A toothed belt is tensioned by two idlers, each a 608 ball bearing (8 × 22 × 7 mm, inner ring 12.5 mm outside) hung under a 10 mm plate, and this piece holds the bearing there. From the plate's underside come a 2.5 mm spacer and then the bearing; an M4 × 16 screw passes down through a 4.5 mm slot, along which the idler is pulled to tighten the belt and must be held while the screw is done up. The belt pulls with up to 18 N on each side of the idler besides its pretension, a moving plate comes up to 24 mm below the fixed one, and 400 pieces are needed a year.

The bearing's inner ring has to be clamped without touching the outer one, and the whole idler must slide until its screw is tight. A small turned stud in 303 stainless does both.

- **Journal:** 7.96 mm for the bearing's 8 mm bore, and 9 mm long. Bearing and spacer together measure 9.5 mm, so the stud stops 0.5 mm short of the plate and the screw clamps the rings, not the stud.
- **Collar:** 11 mm across, inside the inner ring's 12.5 mm, so the outer ring runs free. It is 3 mm thick and ends 12.5 mm below the plate, well clear of the moving one.
- **Thread:** M4 right through; the screw engages 5.5 mm.
- **Flats:** 9 mm across on the collar. A spanner there draws the belt tight and stops the stud from turning.

CAD program (CadQuery, mm):

```python
"""Idler stud, the way up that it is fitted: z = 0 is the collar's upper face, which carries the bearing, 9.5 mm below the plate."""

import cadquery as cq

EDGE = 0.3
PLAY = 0.04
BEARING_608 = (8, 12.5, 22, 7)
STUD_COLLAR_D, STUD_COLLAR_H, STUD_FLATS, STUD_D, STUD_L = 11, 3, 9, BEARING_608[0] - PLAY, 9

r, collar = STUD_D / 2, STUD_COLLAR_D / 2
stud = (
    cq.Workplane("XZ")
    .polyline([(2, -STUD_COLLAR_H), (collar, -STUD_COLLAR_H), (collar, 0), (r, 0), (r, STUD_L - 1), (r - EDGE, STUD_L), (2, STUD_L)])
    .close()
    .revolve(360, (0, 0), (0, 1))
)

# flats: a spanner holds it, and draws the belt tight, while its screw is done up
flats = cq.Workplane("XY").box(STUD_FLATS, 3 * STUD_COLLAR_D, 3 * STUD_L)

result = stud.intersect(flats)
```
